At the end of the loader's arm, a slewing ring carries the gripping tool and its sheet: 1.2 t together. This part joins ring and arm.

Datum is the ring's axis, x pointing outward along the arm. The arm is a welded steel box; its side walls are 6 mm thick, with outer faces at y = ±120, and end at x = 190. Its floor stops at x = -200. Your part goes against the underside. The ring is 400 mm across and bored 200; its outer race, which you hold, has twelve M16 threads on a 350 mm circle; screws go in from above. It needs a flat, centred seat. Hoses and cables pass through the middle within a 100 mm circle. A sheet-metal hood surrounds the end, its inner faces at y = ±198 and x = 208; its front is to be screwed to your part with four M6. Sixty a year.

I use one plate of S355, 423 x 395 x 25 mm, plasma-cut and welded under the arm. It fills the hood and laps 15 mm under the arm's floor for a weld.

The screw circle starts on the x axis. The nearest holes then lie at y = 87.5 and 151.6, so 24 mm heads clear the side walls on both faces; turned by 15°, a head would land on a wall. An M16 x 55 through the remaining 23 mm leaves 32 mm in the ring, twice its diameter.

Welding warps the plate, so the 2 mm deep seat, 400.1 mm across, is milled afterwards, with four 6.6 mm holes to clamp by. The seat is wider than the plate and runs out at both sides; its front and back arcs centre the ring. A 180 mm hole passes the hoses. Four M6 threads in the front edge take the hood.

The model, in CadQuery:

```python
"""Tip plate."""

import cadquery as cq

CLEAR = {4: 4.5, 5: 5.5, 6: 6.6, 8: 9, 10: 11, 12: 13.5, 16: 17.5, 20: 22, 24: 26}
SEAT_PLAY = 0.1
ARM_R = 2600
ARM_LOW = 1630
HEAD_Y = 200
HEAD_T = 2
HEAD_NOSE = 2810
TIP_LOW = 1605
HEAD_IN = HEAD_Y - HEAD_T
HEAD_SCREWS = (-150, -50, 50, 150)
HEAD_SCREW_Z = 1618
SLEW_D = 400
SLEW_SEAT = 2
SLEW_OUTER_D, SLEW_OUTER_COUNT = 350, 12

TIP_WAY, TIP_CLAMP_HOLES = 180, [(x, y) for x in (-175, 175) for y in (-165, 165)]  # hold it while its seat is milled


def make_tip_plate():
    """The slewing ring's seat is milled on the welded arm"""
    back, front = -215, HEAD_NOSE - HEAD_T - ARM_R
    plate = (
        cq.Workplane("XY")
        .center((back + front) / 2, 0)
        .rect(front - back, 2 * (HEAD_IN - 0.5))
        .extrude(ARM_LOW - TIP_LOW)
        .edges("|Z")
        .fillet(4)
        .faces(">Z")
        .workplane(origin=(0, 0, 0))
        .pushPoints([(0, 0)])
        .hole(TIP_WAY)
        .polarArray(SLEW_OUTER_D / 2, 0, 360, SLEW_OUTER_COUNT)
        .hole(CLEAR[16])
        .pushPoints(TIP_CLAMP_HOLES)
        .hole(CLEAR[6])
    )
    seat = cq.Workplane("XY").circle((SLEW_D + SEAT_PLAY) / 2).extrude(SLEW_SEAT)
    head_screws = (
        cq.Workplane("YZ", origin=(front, 0, HEAD_SCREW_Z - TIP_LOW))
        .pushPoints([(y, 0) for y in HEAD_SCREWS])
        .circle(6 / 2)
        .extrude(-16)
    )
    return plate.cut(seat).cut(head_screws)


result = make_tip_plate()
```
